- Carries three surge arresters in front of three switches, and an insulating plate in front of them. It must itself be earthed.
- Datum, in mm: x from the middle switch's axis, to the right as seen from the front, y forward from the switches' mounting pads, z from the pads' bolt line.
- Pads: 80 wide, at x = −265, 0 and 265, each with two M10 threads 50 apart.
- Arresters: 2.1 kg each, foot 84 across, one M10 bolt from below, with the earth wire's lugs between its head and the shelf. Axes at x = −203, 62 and 327, y = 73; feet at z = 23.
- Plate: its back is at y = 133.65, with M8 bolts at x = −301, −41 and 219, z = 0. It carries three posts that stand 152 forward, with clamps at their ends. All this weighs about 4 kg, with its centre of mass at about y = 185.
- Hand levers swing below the pads, up to z = −31.
- Outdoor cabinet, −40 to 55 °C.
- 200 a year.

The shelf has to offer three faces: one back to the switches, one up to the arresters and one forward to the plate. A channel with its flanges turned down gives all three from one blank and two bends. Mild steel, 2.66 mm thick, is laser cut, bent and powder coated, with bare spots at the earth points.

It is 732 mm long and 133.65 mm deep, which fills the space between pads and plate. The flanges are 38 mm high. They put the bolt line 23 mm below the top, and end 16 mm above the levers' swing.

Arresters and plate together bend the rear corner with 62 N × 73 mm + 40 N × 185 mm, about 12 N m. Even if only the 240 mm of bend over the pads works, that is some 42 MPa.

The six rear holes are 12 mm for M10, as three separate switches never line up exactly. The arresters' holes are 11 mm and the plate's 9 mm. Two 19 mm holes are at the right-hand end.

The model, in OpenSCAD:

```openscad
// Arrester shelf.
// The model's x = -15 is the middle switch's axis; y runs back from the plate's back, and z up from the shelf's top, 23 above the bolt line.
// The places listed below are measured in the cabinet, with y toward its rear.

$fn = 96;

T = 2.66;  // 12 gauge sheet, and its inside bend radius
CLEAR_8 = 9;  // clearance holes
CLEAR_10 = 11;
SWITCH_X = [for (k = [-1:1]) -15 + 265 * k];
PLATE_Y = 690;
PLATE_T = 6.35;
PLATE_BOLT_X = [-316, -56, 204];
SHELF_X = [-351, 381];
SHELF_BACK = 830;
SHELF_Z = 832;
SHELF_FLANGE = 38;
SHELF_BOLT_Z = 809;
SHELF_BOLTS = 50;
ARRESTER_X = [for (x = SWITCH_X) x + 62];
ARRESTER_Y = 757;

deep = SHELF_BACK - PLATE_Y - PLATE_T;
z = SHELF_BOLT_Z - SHELF_Z;

// The space between the flanges, inset to the centres of the bends.
module bend_core() {
    translate([2 * T, -2 * SHELF_FLANGE])
        square([deep - 4 * T, 2 * SHELF_FLANGE - 2 * T]);
}

// The section of bent sheet: a channel, open downwards.
module folded() {
    intersection() {
        difference() {
            offset(r = 2 * T) bend_core();
            offset(r = T) bend_core();
        }
        translate([-1, -SHELF_FLANGE])
            square([deep + 2, SHELF_FLANGE + 1]);
    }
}

// Round holes, to depth on both sides of the XY plane.
module pierce(places, wide, depth = 2 * T) {
    for (p = places)
        translate([p[0], p[1], 0])
            cylinder(d = wide, h = 2 * depth, center = true);
}

function pair(spacing, middle = 0) = [middle - spacing / 2, middle + spacing / 2];

module arrester_shelf() {
    difference() {
        translate([SHELF_X[0], 0, 0])
            rotate([90, 0, 90])
                linear_extrude(SHELF_X[1] - SHELF_X[0])
                    folded();

        // Front flange
        rotate([90, 0, 0]) {
            pierce([for (x = PLATE_BOLT_X) [x, z]], CLEAR_8);
            pierce([[SHELF_X[1] - 20, -21]], 19);
        }

        // Back flange
        translate([0, deep, 0])
            rotate([90, 0, 0])
                pierce([for (middle = SWITCH_X, x = pair(SHELF_BOLTS, middle)) [x, z]], CLEAR_10 + 1);

        // Top
        pierce([for (x = ARRESTER_X) [x, ARRESTER_Y - PLATE_Y - PLATE_T]], CLEAR_10);
        pierce([[SHELF_X[1] - 20, 25]], 19);
    }
}

arrester_shelf();
```
